Staff park the coiled cord of a hand control at the side of a treatment couch. They need a holder that they can place anywhere along the accessory rail.

- Rail: 10 mm thick and 25 mm high, with edges rounded to 2 mm. There is 18 mm of free space behind it, but for the four spacers that hold it at mid-height: 20 mm in diameter and 325 mm apart.
- Cord: 4 mm diameter; it must go in and out with one hand.
- Load: the cord's weight, and downward tugs of up to 20 N.
- It goes on and comes off without tools, and must not scratch hands or gloves.
- Wiped with disinfectant every day.
- 300 a year.

One piece of bent wire does this with no joints to trap dirt. Stainless 304 stands up to the disinfectant, and polishing, which also rounds the cut ends, keeps it kind to gloves.

The wire is 3 mm thick. Its arch has a 7 mm centre-line radius, so the legs are 11 mm apart inside and slip over the 10 mm rail with 1 mm of play. A 14 mm leg behind the rail keeps it from swinging off. This leg strikes the rail's spacers, so the hook can't go quite anywhere: it must hang at least 12 mm to either side of a spacer's centre, and be lifted past it.

The outer leg drops 24 mm and turns up through a 5 mm radius. That leaves a 7 mm throat for the 4 mm cord, and a 6 mm tip keeps it in. A downward tug of 20 N acts 12 mm from the arch's centre: at most 240 N mm, or 91 MPa in the wire.

CAD program (FreeCAD, mm):

```python
"""Cord hook. Wire that hangs over a rail, to park the hand control's cord; the origin is the centre of its arch."""

import FreeCAD as App
import Part
from FreeCAD import Vector

RAIL_T = 10
CORD_HOOK_WIRE = 3
CORD_HOOK_PLAY = 0.5
CORD_HOOK_R = 5
CORD_HOOK_LEGS = (14, 24, 6)  # inside the rail, outside it, and the tip
CORD_HOOK_ARCH = (RAIL_T + CORD_HOOK_WIRE) / 2 + CORD_HOOK_PLAY

arch, (inner, outer, tip) = CORD_HOOK_ARCH, CORD_HOOK_LEGS
wire_r = CORD_HOOK_WIRE / 2


def curved_wire(start, direction, centre, axis):
    """Half a turn of wire from start, about an axis through centre."""
    section = Part.Face(Part.Wire(Part.makeCircle(wire_r, start, direction)))
    return section.revolve(centre, axis, 180)


inner_leg = Part.makeCylinder(wire_r, inner, Vector(-arch, 0, -inner))
top = curved_wire(Vector(-arch, 0, 0), Vector(0, 0, 1), Vector(0, 0, 0), Vector(0, 1, 0))
outer_leg = Part.makeCylinder(wire_r, outer, Vector(arch, 0, -outer))
bend = curved_wire(
    Vector(arch, 0, -outer),
    Vector(0, 0, -1),
    Vector(arch + CORD_HOOK_R, 0, -outer),
    Vector(0, -1, 0),
)
tip_leg = Part.makeCylinder(wire_r, tip, Vector(arch + 2 * CORD_HOOK_R, 0, -outer))

result = inner_leg.multiFuse([top, outer_leg, bend, tip_leg]).removeSplitter()
Part.show(result)
```
